- The part backs the two rear bed knives of a granulator, against which the rotor shears plastic downward.
- It spans the 800 mm between two side plates of S355.
- Datum: rotor axis. The knives' seat lies in a plane through it, sloping 22.5° down to the rear. Distances run along that plane.
- Knives: seated from about 216 mm outward, held by six M16 screws at 252 mm, at ±65, ±200 and ±335 mm from the middle. Each clamps with 87 kN. The screws come from below.
- A rail with the knives' setting screws lies on the same face, from 306 to 331 mm, held by four M10 screws.
- The rotor's end discs, 426 mm across, pass lengthwise when it is fitted.
- The screen bin's rear edge ends about 86 mm below the seat. A foam strip 9 mm high, squeezed by a third, closes the gap.
- Peak cut: 1,450 N·m / 0.21 m = 6.9 kN, downward.
- 40 a year.

Every cut at the rear presses the knives down onto this beam, so its 80 mm of height stands in the direction of the force. With its ends taken as free to turn, 6.9 kN in the middle bends it by 6,900 x 800³ / (48 x 210,000 x 4.9 million) = 0.07 mm. Welded into the side plates it bends less. The same 80 mm bring its underside to the foam strip.

I mill it from sawn S355 bar, which welds well to the plates if the joints are first preheated to about 150 °C. Cold, steel this thick chills the welds so fast that they may crack. The inner face is hollowed to a radius of 216 mm. That lets the end discs pass with 3 mm to spare, and still supports the knives almost to their heel.

The six 17.5 mm holes are counterbored 18 mm deep from below, so the 16 mm screw heads stay inside the beam and clear of the foam. Four M10 threads, 20 mm deep, hold the setting rail.

CAD program (CadQuery, mm):

```python
"""Rear beam.

The origin lies on the rotor's axis, midway between the side plates. The knives' seat is drawn level, on y = 0;
x runs outward along it, and z along the rotor.
"""

import cadquery as cq

PITCH = {4: 0.7, 5: 0.8, 6: 1, 8: 1.25, 10: 1.5, 12: 1.75, 16: 2, 20: 2.5}
CLEAR = {4: 4.5, 5: 5.5, 6: 6.6, 8: 9, 10: 11, 12: 13.5, 16: 17.5}  # ISO 273, medium
SIDES = (1, -1)  # right, left
HALF = 400
SWEEP_R = 216  # radius of the inner face
REAR_BEAM_U, REAR_BEAM_T = 331, 80
BED_X = HALF / 2
BED_BOLT_U = 252
BED_BOLT_STEP = 135
BED_SINK = 18
BED_BOLT_X = [s * BED_X + k * BED_BOLT_STEP for s in SIDES for k in (-1, 0, 1)]
RAIL_U = (306, 331)
RAIL_SCREW_X = (-360, -120, 120, 360)


def tap(body, points, size, depth):
    """A blind thread; its core hole goes three pitches deeper."""
    return (
        body.pushPoints(points)
        .hole(size, depth)
        .pushPoints(points)
        .hole(size - PITCH[size], depth + 3 * PITCH[size])
    )


back = REAR_BEAM_U
thick = REAR_BEAM_T

beam = (
    cq.Workplane("XY")
    .box(back - (SWEEP_R - thick / 2), thick, 2 * HALF, centered=False)
    .translate((SWEEP_R - thick / 2, -thick, -HALF))
    .cut(cq.Workplane("XY").circle(SWEEP_R).extrude(HALF, both=True))
)

bolts = [(BED_BOLT_U, x) for x in BED_BOLT_X]
beam = (
    beam.copyWorkplane(cq.Workplane("XZ", origin=(0, -thick, 0)))
    .pushPoints(bolts)
    .cboreHole(CLEAR[16], 26, BED_SINK)
)

beam = tap(
    beam.copyWorkplane(cq.Workplane("ZX")),
    [(x, sum(RAIL_U) / 2) for x in RAIL_SCREW_X],
    10,
    20,
)

result = beam
```
